Inside the barrel gate of a small hook, a spring has to turn the gate shut about its rivet. Your part carries the spring's force to the hook's fixed tongue.

With the gate shut, and measured from the rivet axis: the tongue has an open notch of 0.6 mm radius, centred 0.92 mm toward the gate's free end and 1.89 mm to the inner side. The spring's near end is 4.4 mm from the rivet, on the gate's axis. The spring is 3.5 mm across, of 0.6 mm wire, and pushes 12 N, rising to 19 N with the gate open. The bore round it is 3.7 mm. The tongue runs in a slot 1.6 mm wide.

As the gate swings 46 degrees, your part slides up the bore and rocks by 19 degrees. Nothing may be pinned. Rain gets in. 60,000 a year.

The force must pass beside the rivet, so the part is a slanted strut that rocks in the notch. Its line runs 2.1 mm from the rivet; the slant turns 12 N into 13.7 N, giving 28 to 29 N mm.

It is blanked from 304 stainless strip and tumbled, so the working edges are smooth and do not rust. At 1 mm thick it passes the 1.6 mm slot freely.

The strut's tip has a radius of 0.58 mm, just under the notch's. The shoulders are the flat of a half disc 3.4 mm across. The spring bears on that flat, and the round side lets the part rock in the 3.7 mm bore without jamming.

A tail 1.5 mm long and about 1.2 mm wide stands in the spring's 2.3 mm inside, which keeps the two together and leaves room to tilt. Strut and tail taper by 2 degrees a flank, and the corners are rounded 0.3 mm.

The part in CadQuery (millimetres):

```python
"""Pusher. A strut that rocks in the tongue's notch; the spring sits on its shoulders, at x = 0, round its tail."""

from math import atan2, cos, degrees, radians, sin
import cadquery as cq

PIVOT = cq.Vector(19.2, 0)
TONGUE_R = 1.5
NOTCH_R = 0.6
NOTCH_ANGLE = 64
NOTCH = PIVOT + cq.Vector(-cos(radians(NOTCH_ANGLE)), sin(radians(NOTCH_ANGLE))) * (TONGUE_R + NOTCH_R)
PUSHER_T = 1
PUSHER_W = 3.4  # across the shoulders
PUSHER_R = NOTCH_R - 0.02  # both fingers' tips
PUSHER_TAPER = 2  # each flank of strut and tail
PUSHER_CORNER = 0.3
TAIL_L = 1.5
SEAT_X = 4.4  # from the rivet to the shoulders


def finger(tip):
    """A tapered finger from just behind the origin to a round tip."""
    aim, reach = degrees(atan2(tip.y, tip.x)), tip.Length + PUSHER_R
    c, s = cos(radians(PUSHER_TAPER)), sin(radians(PUSHER_TAPER))
    x, y = tip.Length + PUSHER_R * s, PUSHER_R * c
    return (
        cq.Workplane("XY")
        .moveTo(x, -y)
        .threePointArc((reach, 0), (x, y))
        .lineTo(x - reach * c, y + reach * s)
        .lineTo(x - reach * c, -y - reach * s)
        .close()
        .extrude(PUSHER_T / 2, both=True)
        .rotate((0, 0, 0), (0, 0, 1), aim)
    )


behind = cq.Workplane("XY").box(PUSHER_W, PUSHER_W, 2 * PUSHER_T).translate((-PUSHER_W / 2, 0, 0))

pusher = (
    cq.Workplane("XY")
    .moveTo(0, -PUSHER_W / 2)
    .threePointArc((PUSHER_W / 2, 0), (0, PUSHER_W / 2))
    .close()
    .extrude(PUSHER_T / 2, both=True)
    .union(finger(NOTCH - PIVOT + cq.Vector(SEAT_X, 0)))
    .cut(behind)
    .union(finger(cq.Vector(PUSHER_R - TAIL_L, 0)))
    .edges("|Z")
    .edges(cq.selectors.BoxSelector((-PUSHER_R, -PUSHER_W, -PUSHER_T), (PUSHER_W / 2, PUSHER_W, PUSHER_T)))
    .fillet(PUSHER_CORNER)
)

result = pusher
```
